Each of five fuse bays in an outdoor switchgear house needs a hinged door, IP23: 200 a year. Take x from the bay's middle, z from the ground, y = 0 at the wall's face.

- Opening: x = ±393.5, z = 203 to 2145, framed by a 3 mm collar whose edge stands at y = -41. A sponge gasket, 14 × 9.5, on the door should be squeezed by about a third.
- Hinge axis: x = 417.5, y = -30. The door turns 100° and lifts 18 mm to come off; a hood above ends at z = 2180.
- Latch handle: x = -356.5, z = 1160, a 20 mm boss, M6 at ±26 in height.
- Key lock: x = -301.5, z = 956, a 24 mm barrel, M6 at ±21.
- A pane 468 × 142 behind the door at z = 1023 shows the fuses' lower caps.
- Cooling air enters low down, through insect mesh behind the door.

In a 15 m/s wind the open door takes about 265 N, held by a stay near its foot.

A door this tall must stay flat enough to seal and let air in but not rain. I make it a pan: 3.04 mm mild steel, 813 × 1968 mm, with 28 mm flanges on all four sides. They stiffen it and reach 19 mm back over the collar, so driven rain has to turn twice before it meets the gasket. Only at the four corners, where the bends need 8 mm notches, can it blow straight in; there the gasket alone keeps it out. The hinge lugs are welded to the right flange.

The face stands at y = -50. Its back is then 6 mm from the collar's edge, which squeezes the 9.5 mm gasket by 37%. The top is at z = 2158; lifted 18 mm, it still passes 4 mm under the hood.

Air comes through 24 louvres, four columns of six, from z = 247 upward. They open downward and shed rain. A punch press forms them and cuts the holes in one setting before bending, so 200 doors a year need no die of their own.

The window opening, 432 × 106 mm, laps the pane by 18 mm all round. How far the open door twists in the wind is still to be tested.

CAD program (CadQuery, mm):

```python
"""Feeder door."""

import cadquery as cq

T = 3.04  # 11 gauge sheet, bent with an inside radius of one thickness
BEND = 2 * T  # what a square bend takes from the outside of a corner
NOTCH = BEND + 2  # the corner notches reach past the bend
EDGE_BREAK = 0.25  # on pieces too large to tumble, cut edges that a hand meets are sanded off before the coat
DOOR_W = 813
DOOR_FOOT = 190
DOOR_TOP = 2158
DOOR_FACE = -50
DOOR_FLANGE = 28
DOOR_BACK = DOOR_FACE + T
WINDOW_Z, WINDOW = 1023, (432, 106)
LOUVRE_L, LOUVRE_W, LOUVRE_H, LOUVRE_Z = 116, 20, 8, 247  # the hoods have the flat slopes of the louvre punch
LOUVRE_COLUMNS, LOUVRE_ROWS, LOUVRE_PITCH = 4, 6, (160, 29.5)
HANDLE_IN = 50
HANDLE_Z = 1160
HANDLE_SCREW = 26
LOCK_IN = 105
LOCK_Z = 956
LOCK_BARREL = 24
LOCK_SCREW = 21


def block(width, height, y, z):
    """A box as deep as the door's flanges, centred in x, from y and z up."""
    return cq.Workplane(origin=(0, y, z)).box(width, DOOR_FLANGE, height, centered=(True, False, False))


def break_edges(sheet, size, longer=45):
    """Deburrs the cut edges over a given length."""
    body = sheet.val()

    def is_cut(edge):
        middle = edge.positionAt(0.5)
        normals = [face.normalAt(middle) for face in edge.ancestors(body, "Face").Faces()]
        return normals[0].dot(normals[-1]) < 0.5

    return sheet.edges().filter(lambda e: e.Length() > longer and is_cut(e)).chamfer(size)


def louvres(sheet, y, z, columns):
    """Hoods pressed out toward -y from a sheet whose outer face is at y, open at their lower edge."""
    half = LOUVRE_L / 2
    ends = (
        cq.Workplane("XY")
        .polyline([(-half, 0), (LOUVRE_H - half, -LOUVRE_H), (half - LOUVRE_H, -LOUVRE_H), (half, 0)])
        .close()
        .extrude(LOUVRE_W)
    )
    hood = (
        cq.Workplane("YZ", origin=(-half, 0, 0))
        .polyline([(0, 0), (0, LOUVRE_W), (-LOUVRE_H, 0)])
        .close()
        .extrude(LOUVRE_L)
        .intersect(ends)
        .union(cq.Workplane("XY").box(LOUVRE_L, T, LOUVRE_W, centered=(True, False, False)))
    )
    spots = [
        (LOUVRE_PITCH[0] * (i - (columns - 1) / 2), y, z + LOUVRE_PITCH[1] * j)
        for i in range(columns)
        for j in range(LOUVRE_ROWS)
    ]
    hoods = cq.Workplane("XY").pushPoints(spots).eachpoint(lambda loc: hood.val().moved(loc))
    return sheet.union(hoods).cut(hoods.translate((0, T, 0)))


def door_pan(width):
    """A pan with four flanges, about the door's middle."""
    height = DOOR_TOP - DOOR_FOOT
    upright = (
        block(width, height - 2 * NOTCH, DOOR_FACE, DOOR_FOOT + NOTCH)
        .edges("|Z and <Y")
        .fillet(BEND)
        .cut(
            block(width - 2 * T, height - 2 * NOTCH, DOOR_BACK, DOOR_FOOT + NOTCH)
            .edges("|Z and <Y")
            .fillet(T)
        )
    )
    across = (
        block(width - 2 * NOTCH, height, DOOR_FACE, DOOR_FOOT)
        .edges("|X and <Y")
        .fillet(BEND)
        .cut(
            block(width - 2 * NOTCH, height - 2 * T, DOOR_BACK, DOOR_FOOT + T)
            .edges("|X and <Y")
            .fillet(T)
        )
    )
    return upright.union(across)


window = (
    cq.Workplane("XZ", origin=(0, DOOR_BACK, WINDOW_Z))
    .rect(*WINDOW)
    .extrude(T)
    .edges("|Y")
    .fillet(2)
)

handle_x = HANDLE_IN - DOOR_W / 2
lock_x = LOCK_IN - DOOR_W / 2
holes = (
    cq.Workplane("XZ", origin=(0, DOOR_BACK, 0))
    .pushPoints([(handle_x, HANDLE_Z)])
    .circle(20.5 / 2)
    .pushPoints([(lock_x, LOCK_Z)])
    .circle((LOCK_BARREL + 1) / 2)
    .pushPoints(
        [(handle_x, HANDLE_Z + s * HANDLE_SCREW) for s in (-1, 1)]
        + [(lock_x, LOCK_Z + s * LOCK_SCREW) for s in (-1, 1)]
    )
    .circle(6.6 / 2)
    .extrude(T)
)

door = door_pan(DOOR_W).cut(window).cut(holes)
door = louvres(door, DOOR_FACE, LOUVRE_Z, LOUVRE_COLUMNS)
door = break_edges(door, EDGE_BREAK, 10)

result = door
```
